Ions leave a plasma at 1,200 V through this grid, the first of three, as 3,745 beams. Angles share one zero.

- The next grid, 0.9 mm away, has 2 mm holes on a 5.2 mm triangular lattice within 334 mm, one on the axis, rows along 0°.
- The rim rests on a 304 steel ring, 460 mm across: flat outside 444 mm, sloping 2.6° inside.
- Sixteen 8 mm balls on 424 mm, from 0°, bend it onto that slope with 100 N each. They move with the steel and centre the grid at 400 °C.
- These pass through untouched: sixteen 8 mm balls on 444 mm, from 0°, their centres 1.76 mm below the ring's flat; four 6 mm pins on 434 mm, from 33.75°; eight M4 screws on 406 mm, from 11.25°.
- Sixteen earthed heads, 7 mm wide on 374 mm, from 0°, end 1.15 mm above the ring's flat; keep the grid 3 mm away from them when cold.
- 40 a year, no dies.

Heat and ion wear call for molybdenum, which also grows little. The grid is cut flat from 0.8 mm rolled sheet, because the balls bend it to shape and no die is needed.

Beam holes of 4 mm on the 5.2 mm lattice leave 54% of the area open. The webs are 1.2 mm, wider than the sheet is thick, so they can be cut cleanly.

At 400 °C the steel outgrows the grid by about 12e-6 × 380 × 212 = 1.0 mm at the balls. Sixteen radial slots, 7 mm long and 4 mm wide, give the balls 1.5 mm of travel each way and hold the centre. A ball sinks 0.54 mm into its slot, so it does not reach the steel beneath.

The other openings allow for the same growth: 10 mm for balls and pins, and 6.6 mm for the M4 screws. The balls on 444 mm are only 7.2 mm wide where they pass the grid, which leaves them 1.4 mm each way. The openings at the earthed heads are 13 mm, which leaves the 3 mm gap when cold.

The part in build123d (millimetres):

```python
"""Screen grid."""

from math import cos, hypot, radians, sin
from build123d import *
from build123d.topology.shape_core import SkipClean

def polar(r, angle):
    return r * cos(radians(angle)), r * sin(radians(angle))


def angles(n, start):
    return [start + 360 * i / n for i in range(n)]


def bolt_circle(d, n, start=0):
    return [polar(d / 2, a) for a in angles(n, start)]


UP = (0, 0, 1)
CLEAR = {2: 2.4, 3: 3.4, 4: 4.5, 5: 5.3, 6: 6.6, 8: 9}
BODY_D = 582
MOUTH_D = 354
GRID_D = 460
GRID_T = 0.8
BEAM_D = 334
HOLE_PITCH = 5.2
SCREEN_HOLE = 4
ROW = HOLE_PITCH * sin(radians(60))
INNER_PCD = 424
OUTER_PCD = 444
BALL_PASS = 10
BALL_SLOT = (7, 4)
SCREEN_BALLS, ACCEL_BALLS = bolt_circle(INNER_PCD, 16), bolt_circle(OUTER_PCD, 16)
KEYS = bolt_circle(434, 4, 33.75)
CLAMPS = bolt_circle(406, 8, 11.25)
DECEL_SCREWS = bolt_circle(MOUTH_D + OUTER_PCD - INNER_PCD, 16)
HEAD_PASS = 13


def beam_row(j):
    """The centres of row j of the beam holes, which stand on a 60 degree lattice."""
    n = round(BEAM_D / HOLE_PITCH)
    row = [(HOLE_PITCH * (i + j % 2 / 2), j * ROW) for i in range(-n, n)]
    return [p for p in row if hypot(*p) < BEAM_D / 2]


def grid_blank(d, slots, slot, openings):
    """The grid's rim: radial slots on its own balls keep it centred as it grows; the round openings clear the rest."""
    with BuildSketch() as blank:
        Circle(d / 2)
        with Locations(*[Plane(p, x_dir=p) for p in slots]):
            SlotOverall(*slot, mode=Mode.SUBTRACT)
        for places, size in openings:
            with Locations(*places):
                Circle(size / 2, mode=Mode.SUBTRACT)
    return blank.face()


SCREEN_RIM = (GRID_D, SCREEN_BALLS, BALL_SLOT, [(ACCEL_BALLS + KEYS, BALL_PASS), (DECEL_SCREWS, HEAD_PASS), (CLAMPS, CLEAR[6])])
rim = SCREEN_RIM
hole = SCREEN_HOLE
rows = 9

blank, last, bands = grid_blank(*rim), rows * round(rim[0] / 2 / (rows * ROW)), []
for middle in range(-last, last + 1, rows):  # the holes stand in bands of so many rows
    with BuildSketch() as band:
        add(blank)
        with Locations((0, middle * ROW)):
            Rectangle(BODY_D, rows * ROW, mode=Mode.INTERSECT)
    beam = [Wire.make_circle(hole / 2, Plane(p)) for j in range(rows) for p in beam_row(middle - rows // 2 + j)]
    bands += [Face(face.outer_wire(), [*face.inner_wires(), *beam]) for face in band.faces()]
with BuildPart() as part, SkipClean():
    extrude(bands, GRID_T, dir=UP, clean=False)

result = part.part
```
